This part closes the encoder's room at the back of a servo motor, to IP65. Measure from the housing's rear face and the shaft's axis.

The housing has a recess 3.45 deep. At its mouth it is 71.3 across, with four ears of radius 4.35 centred 34 from the axis, at 0, 90, 180 and 270 degrees. Its walls close inward at 2.7 degrees. An M3 tapped hole lies at each ear's centre, for countersunk M3 x 8 screws.

A rubber gasket 1.2 thick lies on the recess's floor and must be squeezed to 0.95, no further. It leaves a radius of 3.0 free round each screw and relies on your part for its position.

A 44 x 28 rating label goes on the outside and should be safe from scuffing. Nothing may stand out behind the rear face. The case can reach 100 °C. We need 30,000 a year.

The gasket's squeeze must not depend on how hard someone turns a screw. Four collars, 5.8 across and 0.95 high, therefore stand on the inner face and meet the recess's floor. They leave the 1.2 mm gasket 21% compressed, and they also locate it.

I die-cast the cover in aluminium A380, since 30,000 a year pays for a die that forms collars, countersinks and label field in one shot. The plate is 2.5 thick, so with the collars it fills the 3.45 recess and ends flush. The countersinks are 6.8 wide, which sinks the M3 heads.

The body is 70.6 across with ears of radius 4, and its edge leans 3 degrees for the die. That leaves about 0.2 mm of play at the inner face. Flats on the ears, 75.2 apart, give the gate a straight place to be trimmed. The label lies in a field 46 x 30 and 0.4 deep, with 2.1 of metal under it.

The model, in OpenSCAD:

```openscad
// End cover. Its inner face lies on z = 0, the outside toward +Z.

$fn = 96;
eps = 0.01;

GASKET_SEAT = 0.95;
M3_HOLE = 3.4;
COVER_D = 70.6;
COVER_AF = 75.2;
COVER_T = 2.5;
COVER_SCREW_R = 34;
COVER_EAR_R = 4;
COVER_EAR_FILLET = 3;
COVER_COLLAR_D = 5.8;
RATING_W = 44;
RATING_H = 28;
RATING_SUNK = 0.4;

sink = (6.8 - M3_HOLE) / 2;

module four(r) {
    for (a = [0, 90, 180, 270]) rotate(a) translate([r, 0, 0]) children();
}

// An ear with the fillets that run into the round cover; its walls lean in.
module ear(lean) {
    // centre of the fillet, tangent to the cover and to the ear
    to_cover = COVER_D / 2 + COVER_EAR_FILLET;
    to_ear = COVER_EAR_R + COVER_EAR_FILLET;
    fx = (pow(to_cover, 2) + pow(COVER_SCREW_R, 2) - pow(to_ear, 2)) / (2 * COVER_SCREW_R);
    fy = sqrt(pow(to_cover, 2) - pow(fx, 2));

    translate([COVER_SCREW_R, 0, 0])
        cylinder(h = COVER_T, r1 = COVER_EAR_R, r2 = COVER_EAR_R - COVER_T * lean);
    difference() {
        linear_extrude(COVER_T)
            polygon([[0, 0], [fx, -fy], [COVER_SCREW_R, 0], [fx, fy]]);
        for (y = [-fy, fy])
            translate([fx, y, -eps])
                cylinder(h = COVER_T + 2 * eps,
                         r1 = COVER_EAR_FILLET - eps * lean,
                         r2 = COVER_EAR_FILLET + (COVER_T + eps) * lean);
    }
}

module cover_body(angle) {
    lean = tan(angle);
    cylinder(h = COVER_T, r1 = COVER_D / 2, r2 = COVER_D / 2 - COVER_T * lean, $fn = 360);
    four(0) ear(lean);
}

// flats on the ears, where the gate is cut
module flats(angle) {
    linear_extrude(COVER_T, scale = 1 - 2 * COVER_T * tan(angle) / COVER_AF)
        square(COVER_AF, center = true);
}

// sunk field for the rating label
module rating_field(r, angle) {
    hull()
        for (x = [-1, 1], y = [-1, 1])
            translate([x * (RATING_W / 2 + 1 - r), y * (RATING_H / 2 + 1 - r), COVER_T - RATING_SUNK])
                cylinder(h = RATING_SUNK + eps,
                         r1 = r - RATING_SUNK * tan(angle),
                         r2 = r + eps * tan(angle));
}

module screw_hole() {
    translate([0, 0, -GASKET_SEAT - eps])
        cylinder(h = COVER_T + GASKET_SEAT + 2 * eps, d = M3_HOLE);
    translate([0, 0, COVER_T - sink])
        cylinder(h = sink + eps, r1 = M3_HOLE / 2, r2 = M3_HOLE / 2 + sink + eps);
}

difference() {
    union() {
        intersection() {
            cover_body(3);
            flats(2);
        }
        // collars limit the gasket's squeeze
        four(COVER_SCREW_R)
            translate([0, 0, -GASKET_SEAT])
                cylinder(h = GASKET_SEAT + eps, r1 = COVER_COLLAR_D / 2 - 0.05, r2 = COVER_COLLAR_D / 2);
    }
    rating_field(2, 20);
    four(COVER_SCREW_R) screw_hole();
}
```
